The right rear leg of a walking toy kitten is driven at the hip and guided lower down. Measure from the hip axis, in mm.

The leg turns on a shoulder screw, 2.4 across, which circles at 0.8 radius. A second, fixed shoulder screw then lies 7.2 to 8.8 below the hip, and the leg must slide and rock on it, about 6° each way. Both have 3.5 heads, 1.1 thick, and shoulders 2.5 long that start 0.1 inside the leg's inner face. The lower screw is already in when the leg goes on; the hip screw follows.

The table is 20.8 below the hip. A cemented sole enters from below with a plug 6.7 wide, from 11 ahead of the hip to 2.5 behind. The rubber pad in it needs holding down at 18.1 below the hip, 3.7 ahead.

Loads: 25 N down through the hip; 10 N sideways at the paw, which pulls with 20 N on the lower screw. The whole kitten weighs about 40 g. 200,000 a year.

Because the lower screw is there first, its slot ends in a 3.7 mm keyhole, 11.8 mm below the hip. The leg hangs on the head, slides down until the hip hole lines up, and the hip screw locks it.

The slot is 2.46 mm wide, 0.06 mm over the shoulder, and runs up to 4.4 mm below the hip, so the screw never meets its end. Behind it a 4 mm channel lets the head run, and the head holds the leg against the sideways pull.

Hip hole and slot share a web 2.3 mm thick. At the hip, the hole's lead-in leaves 2 mm to bear on: 25 N over 2.4 × 2 mm is 5.2 MPa, which ABS, yielding near 40 MPa, stands at rest. In walking the hip carries no more than the kitten's weight, 0.4 N or 0.08 MPa, so ABS can run on the steel without a bush. The hip screw's head is sunk in a 3.75 mm recess.

The leg is injection moulded, and the paw is hollow and open below for the sole. A 2 × 2.8 mm post inside reaches down to the pad. Two slits mark the paw's corners.

CAD program (FreeCAD, mm):

```python
"""Rear leg right. The hip axis is the x axis; x = 0 is the kitten's middle, 14.5 mm from the leg's inner face, and ahead is -y."""

import math
import FreeCAD as App
import Part
from FreeCAD import Vector

DRAFT = 1.2
BORE_DRAFT = 0.8
LEAD_IN = 0.3
LEG_PLAY = 0.06
LEG_EDGE = [(0.5, 0), (-0.12, 0), (-0.05, 0.06), (0.03, 0.4), (0, 0.82), (0.03, 1), (1, 1)]  # handles of the edge's profile: share of the way to the flat's outline, and across the leg
HEM_R = 1.2
REAR_OUTLINE = [(-12.2, -20.9, -10.2, -20.9), (-12, -16.2, -10, -16.5), (-11.3, -13.3, -9.5, -14.7), (-9.2, -11.6, -7.5, -13.1), (-6.6, -9.9, -4.9, -11.3), (-5.2, -6.9, -3.4, -7.7), (-5, -2.3, -3.1, -2.8),
                (-5.1, 2.2, -3.1, 1.6), (-4.3, 5.1, -2.4, 3.7), (-1.4, 6.2, -0.6, 4.8), (2.3, 4.3, 1.9, 3.4), (3.9, 0.2, 3.4, 0), (4.2, -7.9, 3.8, -7.8), (3.9, -20.9, 3.5, -20.9)]
REAR_FORM = dict(inner=14.5, lean=0, outer=19.9, slope=0.195, droop=0)
REAR_HEM = [(-15.6, -15.6), (-5.9, -17.2), (-4.5, -18.6), (0.6, -18.9), (2.1, -18.1), (7, -18.4)]
REAR_ROOM = [(-21, 15.5, 22.4, -11.1, 2.55, 1.9), (-17.9, 15.55, 22.35, -11.05, 2.5, 1.9), (-15, 16.1, 21.8, -10.4, 2.45, 1.9), (-12.9, 16.15, 21.1, -8.1, 2.4, 1.8), (-11.4, 16.2, 20.7, -5.9, 2.35, 1.6)]
HIP_RECESS_D, HIP_SEAT = 3.75, 16.8
JOURNAL_D = 2.4
SLITS, SLIT = ((-9.1, -14.6), (1.9, -15.3)), (0.8, 2.6)
CHANNEL_HIGH, KEYHOLE_Z, KEYHOLE_D, CHANNEL_WIDTH, CHANNEL_FLOOR = -3.4, -11.8, 3.7, 4, 19.2  # T-slot for the guide screw's head
REAR_SOLE_Z = -20
REAR_SOLE_FLOOR = 1.1
PAD_FLANGE = 0.8
PAW_X = (REAR_ROOM[1][1] + REAR_ROOM[1][2]) / 2
PAD_POST_Y = -3.7
PAD_POST = (2, 2.8)


def post(start, end, d, draft=DRAFT):
    """A round boss or core pin, d across at its end and wider toward its start."""
    way = end - start
    grown = way.Length * math.tan(math.radians(draft))
    return Part.makeCone(d / 2 + grown, d / 2, way.Length, start, way)


def bore(mouth, end, d):
    """A straight hole with a lead-in at its mouth."""
    way = end - mouth
    neck = mouth + way * (LEAD_IN / way.Length)
    lead_in = Part.makeCone(d / 2 + LEAD_IN / 2, d / 2, LEAD_IN, mouth, way)
    return lead_in.fuse(Part.makeCylinder(d / 2, way.Length - LEAD_IN, neck, way))


def bezier(handles, steps):
    """Rows at even steps of the smooth curve that these rows pull."""
    n = len(handles) - 1
    weights = [[math.comb(n, k) * (i / steps) ** k * (1 - i / steps) ** (n - k) for k in range(n + 1)] for i in range(steps + 1)]
    return [[sum(w * v for w, v in zip(row, column)) for column in zip(*handles)] for row in weights]


def rounded_rectangle(z, x0, x1, y0, y1, corner):
    centres = [(x1 - corner, y1 - corner), (x0 + corner, y1 - corner), (x0 + corner, y0 + corner), (x1 - corner, y0 + corner)]
    arcs = [Part.makeCircle(corner, Vector(x, y, z), Vector(0, 0, 1), 90 * i, 90 * i + 90) for i, (x, y) in enumerate(centres)]
    edges = []
    for arc, following in zip(arcs, arcs[1:] + arcs[:1]):
        edges += [arc, Part.makeLine(arc.Vertexes[-1].Point, following.Vertexes[0].Point)]
    return Part.Wire(edges)


def slot(a, b, r):
    """Outline of a slot across x, with its round ends centred on a and b."""
    along = (b - a).normalize() * r
    side = Vector(1, 0, 0).cross(along)
    return Part.Wire([
        Part.makeLine(a - side, b - side),
        Part.Arc(b - side, b + along, b + side).toShape(),
        Part.makeLine(b + side, a + side),
        Part.Arc(a + side, a - along, a - side).toShape(),
    ])


def tub(rows):
    """A drafted solid through rounded rectangles: z, x0, x1, y0, y1, corner."""
    return Part.makeLoft([rounded_rectangle(*row) for row in rows], True, True)


def leg_form(outline, hem, inner, lean, outer, slope, droop):
    """A leg, lofted from its flat inner face to its slanted outer one and cut off at the hem."""
    run, sections = [0.0], []
    for a, b in zip(outline, outline[1:]):
        run.append(run[-1] + math.dist(a[:2], b[:2]))
    for rounding, across in bezier(LEG_EDGE, 16):
        spots = [(y + (fy - y) * rounding, (z + (fz - z) * rounding) * (1 - droop * across)) for y, z, fy, fz in outline]
        points = [Vector((inner + lean * z) * (1 - across) + (outer - slope * z) * across, y, z) for y, z in spots]
        curve = Part.BSplineCurve()
        curve.interpolate(Points=points, Parameters=run)
        sections.append(Part.Wire([curve.toShape(), Part.makeLine(points[-1], points[0])]))
    return Part.makeLoft(sections, True, False, False, 8).cut(under_hem(hem))


def under_hem(hem):
    side = [(-30, hem[0][1]), *hem, (30, hem[-1][1]), (30, hem[-1][1] - 30), (-30, hem[-1][1] - 30)]
    outline = Part.Face(Part.makePolygon([Vector(-20, y, z) for y, z in side + side[:1]]))
    solid = outline.extrude(Vector(60, 0, 0))
    bends = [e for e in solid.Edges if e.BoundBox.XLength > 59 and hem[0][0] + 1 < e.CenterOfMass.y < hem[-1][0] - 1 and e.CenterOfMass.z > hem[-1][1] - 20]
    return solid.makeFillet(HEM_R, bends)


def rear_channels():
    """The guide slot with its keyhole, and the coring over the hip."""
    inner = REAR_FORM["inner"]
    x = inner - 1
    depth = HIP_SEAT + 1.1 - inner
    r = (JOURNAL_D + LEG_PLAY) / 2
    guide = Part.Face(slot(Vector(x, 0, KEYHOLE_Z + r), Vector(x, 0, CHANNEL_HIGH - 1 - r), r)).extrude(Vector(depth, 0, 0))
    keyhole = Part.makeCylinder(KEYHOLE_D / 2, depth, Vector(x, 0, KEYHOLE_Z), Vector(1, 0, 0))

    depth = HIP_SEAT + 2 - inner
    r = 1.4 / 2
    reach = 3.6 / 2 - r
    a, b = Vector(x, -1.3 - reach, 3.7), Vector(x, -1.3 + reach, 3.7)
    way = Vector(depth, 0, 0)
    coring = Part.makeLoft([slot(a, b, r), slot(a + way, b + way, r - depth * math.tan(math.radians(BORE_DRAFT)))], True, True)
    return guide.fuse(keyhole).removeSplitter().fuse(coring)


def head_channel():
    """Behind the guide slot, open to the paw. The guide screw's head runs here and holds the leg against a sideways pull."""
    half = CHANNEL_WIDTH / 2
    return tub([(KEYHOLE_Z - 2.5, HIP_SEAT - 0.05, CHANNEL_FLOOR + 0.8, -half - 0.15, half + 0.15, 0.3), (CHANNEL_HIGH, HIP_SEAT + 0.05, CHANNEL_FLOOR - 0.4, -half, half, 0.3)])


def rear_room():
    """The paw's room, less the post that holds the pad down."""
    x, z = PAW_X - 0.2, REAR_SOLE_Z + REAR_SOLE_FLOOR + PAD_FLANGE
    rows = []
    for rise in (0, 8):
        grown = rise * math.tan(math.radians(BORE_DRAFT))
        half_x, half_y = PAD_POST[0] / 2 + grown, PAD_POST[1] / 2 + grown
        rows.append((z + rise, x - half_x, x + half_x, PAD_POST_Y - half_y, PAD_POST_Y + half_y, 0.6 + grown))
    return tub(REAR_ROOM).cut(tub(rows)).fuse(head_channel()).removeSplitter()


def make_rear_leg_left():
    leg = leg_form(REAR_OUTLINE, REAR_HEM, **REAR_FORM)
    leg = leg.cut(rear_room())
    leg = leg.cut(rear_channels())
    leg = leg.cut(post(Vector(24, 0, 0), Vector(HIP_SEAT, 0, 0), HIP_RECESS_D))
    leg = leg.cut(bore(Vector(REAR_FORM["inner"], 0, 0), Vector(24, 0, 0), JOURNAL_D + LEG_PLAY))
    for y, z in SLITS:  # slits at the paw's corners
        leg = leg.cut(Part.makeBox(5, SLIT[0], SLIT[1], Vector(20.5, y - SLIT[0] / 2, z - SLIT[1] / 2)))
    return leg.removeSplitter()


result = make_rear_leg_left().mirror(Vector(0, 0, 0), Vector(1, 0, 0))
Part.show(result)
```
